This arm carries a thumb's cuff from the end of a linkage, and 20 are needed a year. Take the thumb's knuckle axis as datum, with x toward the linkage, y along the thumb and z along the axis: two link plates 6 mm apart, at z ±3, hold it by 3 mm standoffs at x 26.5 and 45 and 2 mm pins at x 31 and 41, all at y 7. The cuff sits on the face at z 3 with M2 threads at (13.8, 16) and (16.8, 20.8), and from y 20 onward its shell fills the space up to x 12.9; the stalled servo pushes there, 29 mm along the thumb, with about 15 N across the thumb in the x-y plane. Three more neighbours lie close: a link's bar turns between the plates at (33, 0) and reaches y 3.8, the thumb itself, up to 24 mm across, reaches x 9.7, and from y 24 the cuff's strap runs round the shell out to x 13.8.

The push lies in the arm's own plane, so a flat piece works on edge and needs no great strength. About the row of pins, 15 N × 22 mm makes 0.33 N m. PA12 carries that, and 20 odd-shaped pieces a year are cheapest printed from powder.

The arm is 6 mm thick, as the gap between the plates is, but where it lies between them its lower face steps back by 0.3 mm. A full 6 mm would leave the print no allowance: it can come out 0.2 mm too thick, and would then keep the plates off the standoffs' ends. Drawn 5.7 mm thick there, it measures no more than 5.9 mm between the plates; epoxy fills the rest. Printed holes can't locate a pin, so the standoffs get 3.2 mm holes and the pins 2.3, and epoxy takes up the play at assembly.

From the row of pins the outline sweeps up to the cuff. Its inner edge steps back from x 10.4 to 13.9, which keeps it clear of the cuff's shell, by almost 0.6 mm at the shell's corner at y 20. Two printed edges can use up a gap of 0.2 mm there, and the cuff would then not sit flat. The two cuff screws enter from below and are countersunk, so nothing stands out on that side. The step in that face ends short of them, so the countersinks keep their depth and the screws their reach into the cuff.

The outer part beyond the cuff's seat is cut down to 3.5 mm, and a shallow field, 1 mm deep, is sunk in the upper face beside the pins.

The model, in build123d:

```python
"""Thumb arm. From the knuckle: x toward the linkage, y along the thumb."""

from math import asin, atan2, cos, degrees, hypot, pi, sin
from build123d import *

FRONT_ROW, FRONT_PINS = 7, (26.5, 31, 41, 45)   # y of the row; x of its standoff, two pins and standoff
STANDOFF_D = 3
GAP = 6
PRINT_PLAY = 0.3                                # a print can come out 0.2 too thick, and must still fit the gap
PIN_SLIP = 2.3
THUMB_CUFF_SCREWS = [(13.8, 16), (16.8, 20.8)]
CLEAR = 2.2
SINK = 4.5
X, Y, Z = Vector(1, 0, 0), Vector(0, 1, 0), Vector(0, 0, 1)
CUT = Mode.SUBTRACT
UPRIGHT = (Align.CENTER, Align.CENTER, Align.MIN)
SIDE_VIEW = Plane(origin=(0, 0, 0), x_dir=X, z_dir=-Y)      # sketch in x and z


def course(circles, closed=True):
    """Tangents and arcs round circles (x, y, r), which lie to the left of the way, or to the right if r is negative.
    Each item is (start, end, centre, turn); a straight has no centre."""
    tangents = []
    for (x0, y0, r0), (x1, y1, r1) in zip(circles, [*circles[1:], *circles[:closed]]):
        a = atan2(y1 - y0, x1 - x0) - asin((r1 - r0) / hypot(x1 - x0, y1 - y0))
        tangents.append(((x0 + r0 * sin(a), y0 - r0 * cos(a)), (x1 + r1 * sin(a), y1 - r1 * cos(a)), a, (x1, y1, r1)))
    items = []
    for (start, end, a, (x, y, r)), after in zip(tangents, [*tangents[1:], tangents[0] if closed else None]):
        items.append((start, end, None, 0))
        if after and r:
            items.append((end, after[0], (x, y), (after[2] - a) % (2 * pi) if r > 0 else -((a - after[2]) % (2 * pi))))
    return items


def edges_of(items):
    return [Edge.make_line(a, b) if not c else
            Edge.make_three_point_arc(a, Vector(c) + (Vector(a) - Vector(c)).rotate(Axis.Z, degrees(turn) / 2), b) for a, b, c, turn in items]


def round_circles(circles):
    """The face inside a string laid anticlockwise round the circles."""
    return Face(Wire(edges_of(course(circles))))


def corner_circles(corners):
    """The circles that round the corners (x, y, radius) of an anticlockwise polygon."""
    circles = []
    for before, (x, y, r), after in zip([corners[-1], *corners], corners, [*corners[1:], corners[0]]):
        a, b = atan2(y - before[1], x - before[0]), atan2(after[1] - y, after[0] - x)
        r *= 1 if sin(b - a) > 0 else -1
        circles.append((x - r * (sin(a) + sin(b)) / (1 + cos(b - a)), y + r * (cos(a) + cos(b)) / (1 + cos(b - a)), r))
    return circles


def rounded(*corners):
    return round_circles(corner_circles(corners))


def pad(sketch, span, plane=Plane.XY, mode=Mode.ADD):
    """Extrudes a sketch between two levels over a plane; over SIDE_VIEW the levels are values of y."""
    low, high = (-span[1], -span[0]) if plane is SIDE_VIEW else span
    extrude(plane.offset(low).location * sketch, high - low, dir=plane.z_dir, mode=mode)


def boss(at, along, d, length, mode=Mode.ADD):
    with Locations(Plane(origin=at, z_dir=along)):
        Cylinder(d / 2, length, align=UPRIGHT, mode=mode)


def hole(at, along, d, depth):
    boss(at, along, d, depth, CUT)


def sunk_hole(at, along, depth, d=CLEAR):
    """Clearance hole for an ISO 10642 M2 screw."""
    hole(at, along, d, depth)
    with Locations(Plane(origin=at, z_dir=along)):
        Cone(SINK / 2, d / 2, (SINK - d) / 2, align=UPRIGHT, mode=CUT)


with BuildPart() as part:
    pad(rounded((22, 4.2, 3), (47.8, 4.2, 2), (47.8, 10, 2), (38, 12, 2), (33.5, 19.5, 4), (18.5, 28.5, 2), (15.3, 27, 1), (13.9, 20.3, 1), (9.8, 15.5, 2), (15, 9.5, 3)),
        (-GAP / 2, GAP / 2))
    pad(rounded((22.8, 3, 0), (49, 3, 0), (49, 11, 0), (22.8, 11, 0)), (-GAP, PRINT_PLAY - GAP / 2), mode=CUT)      # the plates reach x 23.8 and y 10
    pad(rounded((42, 11.5, 0), (36, 22, 0), (14, 32, 0), (14, 24.3, 0), (21, 24.3, 0), (22, 17.5, 0)), (0.5, GAP), mode=CUT)
    pad(rounded((15, 11.5, 0.5), (21.5, 6.3, 0.5), (22.5, 10.7, 0.5), (40, 10.7, 0.2), (21, 16.4, 0.5), (18, 12.2, 0.5)), (GAP / 2 - 1, GAP / 2), mode=CUT)       # sunk field, with a rim along the outer edge
    for x, d in zip(FRONT_PINS, (STANDOFF_D + 0.2, PIN_SLIP, PIN_SLIP, STANDOFF_D + 0.2)):
        hole((x, FRONT_ROW, GAP / 2), -Z, d, GAP)
    for x, y in THUMB_CUFF_SCREWS:
        sunk_hole((x, y, -GAP / 2), Z, GAP)

result = part.part
```
